The motor side of a planetary reducer needs a housing that carries the input hub and keeps it in line with both gears and motor. Its datum is the joint with a gear housing 214 mm across, out of which a ring gear of 180.09 mm stands 3 mm. A carrier 136 mm across reaches 12 mm past the joint. The hub runs in two ball bearings, 110 mm outside and 20 mm wide each, lying side by side from 24 to 64 mm, and a 100 x 10 mm seal goes beyond them. A motor adapter with a 134 mm bore seats 76 mm from the joint and passes on the motor's 240 N m, while the hub turns at 1,500 rpm. The gear housing has eight M8 threads, evenly spaced on a 197 mm circle from 22.5 degrees on. The adapter has six holes for M10 screws on a 164 mm circle, at 15, 105, 150, 195, 285 and 330 degrees. Both patterns count anticlockwise from the same line, seen from the gears. The gears' grease has to be renewed in place. We build 120 a year.

Everything here is round and has to share one axis, so I turn it from thick C45 tube. The bearing seat and the recess over the ring gear are ground in one holding, and the adapter's spigot is then ground true to them.

The recess is 180.13 mm, so the ring itself centres the housing. It is 3.2 mm deep for 3 mm of ring, and the two housings close on each other first. The gear room is 156 mm across and 14 mm deep, 2 mm more than the carrier needs. Both bearings sit in one 110 mm bore between a web and a snap ring.

Outside, the body is 214 mm and steps down to 182 mm. On that step, eight M8 screws reach the gear housing with their heads sunk. The end face has six M10 threads for the adapter.

Two M16 plugs sit on opposite sides, with 6 mm ways to the gear room. New grease goes in at one, and air and old grease leave by the other.

The part in build123d (millimetres):

```python
"""Input housing."""

from math import cos, hypot, radians, sin
from build123d import *

EDGE = 1  # lead-in of bores, spigots and shaft ends
PRESS = 0.09
SLIP = 0.04
PITCH = {4: 0.7, 6: 1, 8: 1.25, 10: 1.5, 12: 1.75, 14: 2, 16: 2, 20: 2.5, 24: 3}  # ISO coarse threads
CLEAR = {4: 4.5, 6: 6.6, 8: 9, 10: 11, 12: 13.5, 14: 15.5, 16: 17.5, 24: 26}
M8_HEAD, M8_SINK = 14, 9  # counterbore for ISO 4762 M8
GREASE_WAY = 6
BODY_D = 214
BAND_X = -83
JOINT_X = -120
INPUT_L, INPUT_NECK_D, INPUT_NECK_L = 50, 182, 26
BODY_SCREW = 8
BODY_PCD = 197
FILLER, FILLER_PITCH, FILLER_TAP = 16, 1.5, 16  # DIN 906 plug
FILLER_ANGLES, FILLER_WAY_R = (180, 0), 66  # both ways open beside the gears: grease goes in at one, air and old grease leave by the far one
RING_D = 180
RING_W = 40
GEAR_ROOM_D = 156
HUB_BEARING_D = 110
HUB_BEARING_W = 20
HUB_BEARING_X = -184
HUB_SEAL_D = 100
HUB_SEAL_W = 10
HUB_WEB_D = 96
INPUT_ROOM = 14
BORE_CLIP = (112.5, 2.15, 2)
ADAPTER_BORE = 134
ADAPTER_SPIGOT = 6
ADAPTER_FIT = ADAPTER_BORE - 2 * SLIP  # the input housing's ground spigot keeps motor and hub in line
ADAPTER_SCREW = 10
ADAPTER_PCD = 164
ADAPTER_TAP = 23
BOSS_ANGLES = (15, 105, 150, 195, 285, 330)


def polar(radius, angle):
    return radius * cos(radians(angle)), radius * sin(radians(angle))


def bolt_circle(pcd, count, start=0):
    return [polar(pcd / 2, start + 360 * k / count) for k in range(count)]


BODY_HOLES = bolt_circle(BODY_PCD, 8, 22.5)
ADAPTER_HOLES = [polar(ADAPTER_PCD / 2, angle) for angle in BOSS_ANGLES]


def chamfered(corners):
    """The points (diameter, z) of a closed run of corners (diameter, z) or (diameter, z, chamfer)."""
    points = []
    for before, (d, z, *size), after in zip(corners[-1:] + corners[:-1], corners, corners[1:] + corners[:1]):
        if not size:
            points.append((d, z))
            continue
        for other in (before, after):
            share = size[0] / hypot((other[0] - d) / 2, other[1] - z)
            points.append((d + (other[0] - d) * share, z + (other[1] - z) * share))
    return points


def half_section(outside, inside=None):
    """The section of a turned piece. Both runs of corners go along +z; a solid piece has no inside."""
    inside = inside or [(0, outside[0][1]), (0, outside[-1][1])]
    with BuildSketch(Plane.XZ) as section:
        Polygon(*[(d / 2, z) for d, z in chamfered(outside + inside[::-1])], align=None)
    return section.sketch


def groove(d, floor, start, width):
    return [(d, start), (floor, start), (floor, start + width), (d, start + width)]


def facing(z, way):
    """The end face at z, seen from +z (way 1) or from -z (way -1)."""
    return Plane((0, 0, z), x_dir=(1, 0, 0), z_dir=(0, 0, way))


def on_face(z, way, points):
    return [facing(z, way).location * Pos(x, way * y) for x, y in points]


def on_side(angle, radius, z, offset=0):
    """A place on the side that looks toward angle."""
    return Location(Plane(Vector(*polar(radius, angle), z) + Vector(*polar(offset, angle + 90), 0), x_dir=(0, 0, 1), z_dir=(*polar(1, angle), 0)))


def hole(d, depth):
    Cylinder(d / 2, depth, align=(Align.CENTER, Align.CENTER, Align.MAX), mode=Mode.SUBTRACT)


def core_depth(depth, pitch):
    return depth + 2.5 * pitch


def tapped_hole(size, depth, pitch=None):
    pitch = pitch or PITCH[size]
    hole(size, depth)
    hole(core_size(size, pitch), core_depth(depth, pitch))


def core_size(size, pitch):
    return round(size - pitch + 0.001, 1)


def screw_hole(size, through, head, sink):
    hole(CLEAR[size], through)
    hole(head, sink)


RING_PROUD = RING_W + JOINT_X - BAND_X  # it stands out of the output housing and centres the input housing
INPUT_FACE = -INPUT_L - INPUT_NECK_L
INPUT_NOSE = INPUT_FACE - ADAPTER_SPIGOT
INPUT_BEARING_Z = HUB_BEARING_X - JOINT_X
FILLER_Z, FILLER_WAYS = -INPUT_L - INPUT_NECK_L / 2, [polar(FILLER_WAY_R, angle) for angle in FILLER_ANGLES]
RECESS_D, RECESS_L = RING_D + PRESS + SLIP, RING_PROUD + 0.2  # the housings close on each other and leave the ring free
INPUT_HOUSING = ([(ADAPTER_FIT, INPUT_NOSE, EDGE), (ADAPTER_FIT, INPUT_FACE), (INPUT_NECK_D, INPUT_FACE, 0.5), (INPUT_NECK_D, -INPUT_L),
                  (BODY_D, -INPUT_L, 0.5), (BODY_D, 0, 0.5)],
                 [(HUB_SEAL_D, INPUT_NOSE, 0.5), (HUB_SEAL_D, INPUT_NOSE + HUB_SEAL_W), (HUB_WEB_D, INPUT_NOSE + HUB_SEAL_W), (HUB_WEB_D, INPUT_BEARING_Z),
                  (HUB_BEARING_D, INPUT_BEARING_Z), *groove(HUB_BEARING_D, BORE_CLIP[0], INPUT_BEARING_Z + 2 * HUB_BEARING_W, BORE_CLIP[1]),
                  (HUB_BEARING_D, -INPUT_ROOM, EDGE), (GEAR_ROOM_D, -INPUT_ROOM), (GEAR_ROOM_D, -RECESS_L),
                  (RECESS_D, -RECESS_L), (RECESS_D, 0, 0.5)])

with BuildPart() as housing:
    revolve(half_section(*INPUT_HOUSING))
    with Locations(*on_face(-INPUT_L, -1, BODY_HOLES)):
        screw_hole(BODY_SCREW, INPUT_L, M8_HEAD, M8_SINK)
    with Locations(*on_face(INPUT_FACE, -1, ADAPTER_HOLES)):
        tapped_hole(ADAPTER_SCREW, ADAPTER_TAP)
    with Locations(*[on_side(angle, INPUT_NECK_D / 2, FILLER_Z) for angle in FILLER_ANGLES]):
        tapped_hole(FILLER, FILLER_TAP, FILLER_PITCH)
        hole(GREASE_WAY, INPUT_NECK_D / 2 - FILLER_WAY_R)
    with Locations(*on_face(-INPUT_ROOM, 1, FILLER_WAYS)):
        hole(GREASE_WAY, GREASE_WAY / 2 - INPUT_ROOM - FILLER_Z)

result = housing.part
```
